A walking toy's clockwork needs something to stop it running off in a burst. This piece is rocked to and fro by a star wheel and slows it by inertia. The datum is its pivot, x rearward and y up; depth is from the toy's centre plane.
- Star wheel: 7 teeth, tip radius 3.75 mm, centred at (4.26, 2.98), depth 3.5 to 4.7 mm.
- Leg gear: tip radius 6.2 mm, centred at (-4.48, 9.30), in the same layer.
- Case edge: 5.3 mm below the pivot.
- Main gear: face at depth 3.1 mm; 3.4 mm hub at (-10.26, 2.41).
- Bearings: 1.6 mm holes in both walls, 5.0 to 6.5 mm either side of the centre plane. A partition at mid-depth has a 2.6 mm hole.
- Target: about two leg cycles a second, with the star turning about 15 times as fast. It must never jam.
- 50,000 a year.

Inertia sets the pace, and the free room is ahead of the pivot, between leg gear and case edge. So a tail carries a bob there, 3.8 mm across and 6 mm out. In acetal 1.2 mm thick it weighs 0.019 g and gives 0.019 × 6² = 0.7 g mm², most of the total. The pace itself is to be tested. Rocked 13° either way, more than it should need, the bob still clears gear and edge by about 1 mm.

Two pallets, 0.9 mm wide with round noses, reach round the star so that one enters as the other leaves. The hub is only 2.2 mm across and lets the star's tips pass at 0.35 mm.

Fork, tail, stem and both journals are one acetal moulding, light and slippery. The journals are 1.52 mm, with 0.08 mm of play. The piece is gated at the end of one journal, which is kept shorter so that the scar stays inside the wall.

The model, in CadQuery:

```python
"""Pawl. The fork that the star wheel must rock to and fro. Drawn with the fork's middle line on +x; in the toy it is turned 35 degrees about its pivot, from x toward y, to face the star"""

from math import atan2, cos, degrees, hypot, radians, sin, tan
import cadquery as cq

CASE_W = 13
BEARING_L = 1.5
RUN = 0.08  # journals in their holes
END_PLAY = 0.15  # each shoulder to its wall
PLAY = 0.1  # small reliefs and lead-ins
PIVOT_HOLE = 1.6
GATE_ROOM = 0.5  # a journal's gated end lies so far inside the case
WHEEL_T = 1.2
STEM_D = 2
STEM_DRAFT = 0.6
PALLET, PALLET_KNEE, PALLET_W = (2.15, 2.5), (0.9, 2.9), 0.9
PAWL_HUB = 2.2  # the star's tips pass it with all play taken up
BOB_AT, BOB_D = 6, 3.8  # the pawl's weighted tail sets the pace, slow enough that the tall toy does not rock over
TAIL_ANGLE = 155  # from the fork's middle line; the bob swings between the case's rim and the leg gear


def polar(radius, angle):
    return radius * cos(radians(angle)), radius * sin(radians(angle))


OUTER = CASE_W / 2
THRUST = OUTER - BEARING_L  # inner face of the bearing bosses
FAR = THRUST - 2 * END_PLAY - WHEEL_T  # inner face of the wheels next to the wall


def stem_top(top):
    return STEM_D + 2 * (top + THRUST - END_PLAY) * tan(radians(STEM_DRAFT))


def pivots(bottom):
    """Below the fork a stem through the partition, above it a shoulder, and a journal into each case wall, shorter on the gated side."""
    shoulder = THRUST - END_PLAY
    r, lead = (PIVOT_HOLE - RUN) / 2, 2 * PLAY
    low, high = -(OUTER - 2 * PLAY), OUTER - GATE_ROOM
    return (
        cq.Workplane("XZ")
        .polyline(
            [
                (0, low),
                (r - lead, low),
                (r, low + lead),
                (r, -shoulder),
                (STEM_D / 2, -shoulder),
                (stem_top(bottom) / 2, bottom),
                (STEM_D / 2, bottom),
                (STEM_D / 2, shoulder),
                (r, shoulder),
                (r, high - lead),
                (r - lead, high),
                (0, high),
            ]
        )
        .close()
        .revolve(360, (0, 0, 0), (0, 1, 0))
    )


def limb(sketch, start, end):
    """A round-ended bar of the fork from start to end."""
    dx, dy = end[0] - start[0], end[1] - start[1]
    middle = ((start[0] + end[0]) / 2, (start[1] + end[1]) / 2)
    return sketch.push([middle]).slot(hypot(dx, dy), PALLET_W, degrees(atan2(dy, dx))).reset()


fork = cq.Sketch().circle(PAWL_HUB / 2)
for hand in (-1, 1):
    knee, nose = ((x, hand * y) for x, y in (PALLET_KNEE, PALLET))
    fork = limb(fork, (0, 0), knee)
    fork = limb(fork, knee, nose)
fork = (
    fork.push([polar(BOB_AT / 2, TAIL_ANGLE)])
    .rect(BOB_AT, WHEEL_T, TAIL_ANGLE)
    .reset()
    .push([polar(BOB_AT, TAIL_ANGLE)])
    .circle(BOB_D / 2)
    .reset()
    .clean()
)

pawl = cq.Workplane("XY", origin=(0, 0, FAR)).placeSketch(fork).extrude(WHEEL_T)

result = pawl.union(pivots(FAR))
```
